The fairing of a drone has an opening of 245 x 304 mm, with 16 mm corners, in its underside, and this cover closes it against rain and spray. The fairing is flat in the middle, but at the opening's long sides it has curved up by about 35 mm at mid-length, and by more toward the ends. Taking the flat belly as zero and the opening's centre as origin, a metal floor plate lies 2 mm up and carries the cover, and four strut clamps, each 8 x 46 mm with round ends and its length fore and aft, pass down through it at x = ±76, y = ±92 mm. It also holds three M10 fittings, at x = ±22, y = 128 and at x = 0, y = -128; the plate can sway by just over 1 mm in the fairing on landing, no clamping force may pass through the cover, and the yearly need is 60.

A curved cover with upright edges would need a mould that 60 a year does not repay, so I print it in PA12, 1.2 mm thick, and paint it.

It follows the fairing's own curve, set 2 mm lower. All round, 2 mm of gap is left to the opening, which is more than the sway. A skirt 10 mm high gives foam tape an upright face, so the cover floats in the opening and never bears on the fairing.

The clamps pass through slots with 0.5 mm of play. The clamp bolts therefore squeeze only metal, and the plastic cannot creep under them. Round each slot a rim 3 mm wide rises to 0.2 mm below the floor plate. An elastic adhesive fills that gap, holds the cover up and seals the slot in one joint.

The three holes are 10.4 mm for the M10 fittings.

The model, in build123d:

```python
"""Belly pan. The hull's own shape, a little lower, with an upright skirt for the seal. z = 0 lies 153 mm above the hull's flat belly."""

import functools
import math
from bisect import bisect
from itertools import accumulate
from build123d import *

GLUE = 0.2  # here only added to the clearance holes of the three fittings
CLEAR = {3: 3.4, 4: 4.5, 6: 6.2, 10: 10.2, 16: 16.2}  # clearance holes
HULL = (
    (-336, 6, 5, 5, 2, 2, 0, 24),
    (-334.5, 19, 13, 13, 2, 2, 0, 22),
    (-326, 43, 26, 29, 2, 2, 1, 16),
    (-306, 70, 33, 55, 2.1, 2, 5, 6),
    (-275, 95, 38, 84, 2.3, 2, 11, 0),
    (-238, 114, 46, 112, 2.8, 2.1, 16, 0),
    (-200, 128, 54, 149, 3.5, 2.4, 17, 0),
    (-150, 138, 59, 173, 4.8, 2.45, 17, 0),
    (-90, 144, 60, 187, 5.6, 2.3, 17, 0),
    (0, 147, 60, 192, 5.8, 2.25, 17, 0),
    (90, 145, 59, 187, 5.8, 2.3, 17, 0),
    (150, 142, 56, 175, 5.8, 2.4, 16, 0),
    (200, 134, 52, 151, 5, 2.3, 14, 0),
    (240, 117, 43, 114, 3.6, 2.2, 9, 0),
    (272, 90, 31, 78, 2.6, 2.1, 4, 0),
    (298, 48, 16, 38, 2, 2, 1, 0),
    (308, 19, 8, 14, 2, 2, 0, 0),
    (310, 6, 4, 6, 2, 2, 0, 0),
)
RIDGE_HALF = 28
BELLY, BELLY_EDGE_R = -153, 8  # the flat underside
BELLY_OPENING_W, BELLY_OPENING_L, BELLY_OPENING_R = 245, 304, 16
PAN_T = 1.2
PAN_DROP = 2
PAN_GAP = 2
PAN_SKIRT_T = 1.2
PAN_SKIRT_H = 10
PAN_RIM_W, PAN_RIM_H, PAN_PLAY = 3, 2.6, 0.5  # a rim round each strut clamp is bonded to the floor plate
PAN_Z = BELLY - PAN_DROP
PAN_FLOOR = PAN_Z + PAN_T
STRUT_Y = 92


def sin(degrees):
    return math.sin(math.radians(degrees))


def cos(degrees):
    return math.cos(math.radians(degrees))


DECK_Z = -72
PAYLOAD_SOCKETS = ((-22, 128), (22, 128))
VENT_Y = -128
CLAMP_X = 76
CLAMP_W = 8
CLAMP_BOLT_Y = 19
CLAMP_SPOTS = tuple((x, y) for y in (STRUT_Y, -STRUT_Y) for x in (CLAMP_X, -CLAMP_X))
PAN_GLANDS = (*PAYLOAD_SOCKETS, (0, VENT_Y))


def between(keys, rows, key):
    """The row at key, on curves that pass through the given rows and never overshoot them."""
    rates = [[(v - u) / (k1 - k0) for u, v in zip(a, b)] for a, b, k0, k1 in zip(rows, rows[1:], keys, keys[1:])]
    slopes = [rates[0], *([2 * p * q / (p + q) if p * q > 0 else 0 for p, q in zip(a, b)] for a, b in zip(rates, rates[1:])), rates[-1]]
    k = min(max(bisect(keys, key) - 1, 0), len(keys) - 2)
    h = keys[k + 1] - keys[k]
    t = (key - keys[k]) / h
    return [(1 + 2 * t) * (1 - t) ** 2 * a + t * (1 - t) ** 2 * h * p + t * t * (3 - 2 * t) * b + t * t * (t - 1) * h * q for a, b, p, q in zip(rows[k], rows[k + 1], slopes[k], slopes[k + 1])]


def girth(row, count):
    """Evenly spaced points round one section, from the keel: two superellipses that meet at the widest line, with the ridge on top."""
    y, half, above, below, full_above, full_below, ridge, droop = row
    fine = []
    for k in range(361):
        c, s = cos(k / 2 - 90), sin(k / 2 - 90)
        n = full_above if s > 0 else full_below
        r = (abs(c) ** n + abs(s) ** n) ** (-1 / n)
        x = half * r * c
        fine.append(Vector(x, y, r * s * (above + ridge / (1 + (x / RIDGE_HALF) ** 2) ** 1.5 if s > 0 else below) - droop))
    run = [0, *accumulate((b - a).length for a, b in zip(fine, fine[1:]))]
    spots = [(min(bisect(run, s := run[-1] * k / count) - 1, 359), s) for k in range(count + 1)]
    side = [fine[i] + (fine[i + 1] - fine[i]) * ((s - run[i]) / (run[i + 1] - run[i])) for i, s in spots]
    return side + [Vector(-p.X, p.Y, p.Z) for p in side[-2:0:-1]]


@functools.cache
def net(rows, stations, count):
    """The skin's points with their outward normals, section by section."""
    keys = [0, *accumulate(math.hypot(b[0] - a[0], (b[1] - a[1] + b[3] - a[3]) / 2) for a, b in zip(rows, rows[1:]))]
    sections = []
    for i in range(stations):
        before, here, after = (girth(between(keys, rows, keys[-1] * i / (stations - 1) + step), count) for step in (-0.5, 0, 0.5))
        sections.append([(p, (after[k] - before[k]).cross(here[(k + 1) % len(here)] - here[k - 1]).normalized()) for k, p in enumerate(here)])
    return sections


@functools.cache
def skin(rows, inset, stations=36, count=28):
    """A smooth solid along Y through rows, inset from its outside."""
    wires = []
    for i, section in enumerate(net(rows, stations, count)):
        points = [p - normal * inset for p, normal in section]
        if i in (0, stations - 1):
            end = sum(p.Y for p in points) / len(points)
            points = [Vector(p.X, end, p.Z) for p in points]
        wires.append(Wire([Edge.make_spline(points, periodic=True, parameters=list(range(len(points) + 1)))]))
    return Solid.make_loft(wires)


@functools.cache
def hull_form(inset):
    """The hull with its flat belly."""
    with BuildPart() as form:
        add(skin(HULL, inset))
        split(bisect_by=Plane.XY.offset(BELLY + inset), keep=Keep.TOP)
        fillet(form.faces().filter_by(Plane.XY).sort_by(Axis.Z)[0].edges(), BELLY_EDGE_R - inset)
    return form.part


def belly_outline(grow):
    with BuildSketch() as outline:
        RectangleRounded(BELLY_OPENING_W + 2 * grow, BELLY_OPENING_L + 2 * grow, BELLY_OPENING_R + grow)
    return outline.sketch


def over_pan(grow):
    """A prism from DECK_Z down through the belly, with the opening's outline grown by so much."""
    with BuildPart() as prism:
        extrude(Pos(0, 0, DECK_Z) * belly_outline(grow), amount=BELLY)
    return prism.part


def clamp_outline(grow=0):
    with BuildSketch() as outline:
        SlotCenterToCenter(2 * CLAMP_BOLT_Y, CLAMP_W + 2 * grow, rotation=90)
    return outline.sketch


with BuildPart() as pan:
    add(Pos(0, 0, -PAN_DROP) * hull_form(0) & over_pan(-PAN_GAP))
    add(Pos(0, 0, -PAN_DROP) * hull_form(PAN_T) & over_pan(-PAN_GAP - PAN_SKIRT_T), mode=Mode.SUBTRACT)
    add(Pos(0, 0, PAN_SKIRT_H - PAN_DROP) * hull_form(0), mode=Mode.SUBTRACT)
    extrude([Pos(x, y, PAN_FLOOR - PAN_T / 2) * clamp_outline(PAN_PLAY + PAN_RIM_W).face() for x, y in CLAMP_SPOTS], amount=PAN_T / 2 + PAN_RIM_H)
    extrude([Pos(x, y, PAN_FLOOR) * clamp_outline(PAN_PLAY).face() for x, y in CLAMP_SPOTS], amount=PAN_SKIRT_H, both=True, mode=Mode.SUBTRACT)
    with Locations(*[(x, y, PAN_Z) for x, y in PAN_GLANDS]):
        Cylinder((CLEAR[10] + GLUE) / 2, 4 * PAN_T, mode=Mode.SUBTRACT)

result = pan.part
```
